First gear on a small brushed motor: 10,000 rpm free, 5 mN m stalled, in a toy drive that should run quietly with only a touch of grease.

It drives a crown gear of 34 teeth at 3.4:1, module 0.4, pressure angle 20 degrees. The two axes cross at right angles. Distances along the motor's shaft count from the crown's axis. The crown's teeth lie between 6.6 and 7.7 mm; their tips stand 1.84 mm from the shaft's axis and their roots 2.62 mm.

The shaft is 1.5 mm in diameter and ends at 4.6 mm. A flat, 0.55 mm from its axis, runs from the end to 7.9 mm. A fixed wall stands at 8 mm, and the crown's hub fills everything inside 2.6 mm.

400,000 a year.

The ratio fixes ten teeth. With so few, a standard tooth would be undercut at its root, so I shift the profile out by 0.35 module. The tip diameter becomes 5.04 mm, which clears the crown's roots by 0.1 mm, and the root diameter 3.28 mm.

Stalled, 5 mN m at about 2 mm radius puts 2.5 N on a tooth. Over the crown's 1.1 mm of tooth, with a form factor of 2.5, that is 14 MPa. Acetal bears it, and runs quietly with little grease. It is injection moulded, as cutting 400,000 tiny gears would cost far more.

The pinion is 3 mm long. It covers the crown's teeth with at least 0.2 mm to spare at both ends, so an error of 0.1 mm toward the crown's axis doesn't matter. Toward the motor it does: the pinion's end lies at 7.9 mm, only 0.1 mm from the wall, and would rub there. So the pinion is pressed on to a gauge that leaves this end between 7.8 and 7.9 mm.

The bore is 0.05 mm under the shaft and has a matching flat. The press holds it along the shaft, the flat carries the torque, and a chamfer at one mouth starts it straight.

The part in CadQuery (millimetres):

```python
"""Motor pinion. z = 0 is its chamfered end, next to the motor and 7.9 mm from the crown's axis; z runs toward that axis."""

import math
import cadquery as cq

LEAD_IN = 0.3
PRESS = 0.05
SHAFT_D = 1.5
PRESSURE_ANGLE, SHIFT, BACKLASH = 20, 0.35, 0.05  # the profile is shifted out; backlash comes off every tooth
FINE_M = 0.4
PINION_TEETH = 10
PINION_L = 3
SHAFT_FLAT = 0.55


def lead_in(d):
    """The chamfer at the mouth z = 0 of a bore of d."""
    return (
        cq.Workplane("XZ")
        .polyline([(0, 0), (d / 2 + LEAD_IN, 0), (d / 2 - LEAD_IN, 2 * LEAD_IN), (0, 2 * LEAD_IN)])
        .close()
        .revolve(360, (0, 0, 0), (0, 1, 0))
    )


def involute(angle):
    return math.tan(angle) - angle


def tooth_angle(module, teeth, shift, radius):
    """Half the angle that a tooth takes up at that radius."""
    alpha, pitch = math.radians(PRESSURE_ANGLE), module * teeth / 2
    thick = module * (math.pi / 2 + 2 * shift * math.tan(alpha)) - BACKLASH
    return thick / (2 * pitch) + involute(alpha) - involute(math.acos(min(1, pitch * math.cos(alpha) / radius)))


def gear_radii(module, teeth, shift):
    """Root and tip."""
    return module * (teeth / 2 + shift - 1.25), module * (teeth / 2 + shift + 0.95)


def spur(module, teeth, shift):
    """Outline of an involute gear with a tooth on +X."""
    root, tip = gear_radii(module, teeth, shift)
    start = module * teeth / 2 * math.cos(math.radians(PRESSURE_ANGLE))
    middle = (start + tip) / 2
    foot, waist, crest = (tooth_angle(module, teeth, shift, r) for r in (start, middle, tip))

    def at(r, a):
        return r * math.cos(a), r * math.sin(a)

    outline = cq.Workplane("XY").moveTo(*at(root, -foot))
    for k in range(teeth):
        turn = k * math.tau / teeth
        outline = (
            outline.lineTo(*at(start, turn - foot))
            .threePointArc(at(middle, turn - waist), at(tip, turn - crest))
            .lineTo(*at(tip, turn + crest))
            .threePointArc(at(middle, turn + waist), at(start, turn + foot))
            .lineTo(*at(root, turn + foot))
        )
        if k < teeth - 1:
            outline = outline.lineTo(*at(root, turn + math.tau / teeth - foot))
    return outline.close()


shaft_flat = (
    cq.Workplane("XY")
    .box(SHAFT_D / 2 - SHAFT_FLAT, SHAFT_D, PINION_L, centered=(False, True, False))
    .translate((SHAFT_FLAT, 0, 0))
)

result = (
    spur(FINE_M, PINION_TEETH, SHIFT)
    .extrude(PINION_L)
    .cut(cq.Workplane("XY").circle((SHAFT_D - PRESS) / 2).extrude(PINION_L))
    .union(shaft_flat)
    .cut(lead_in(SHAFT_D - PRESS))
)
```
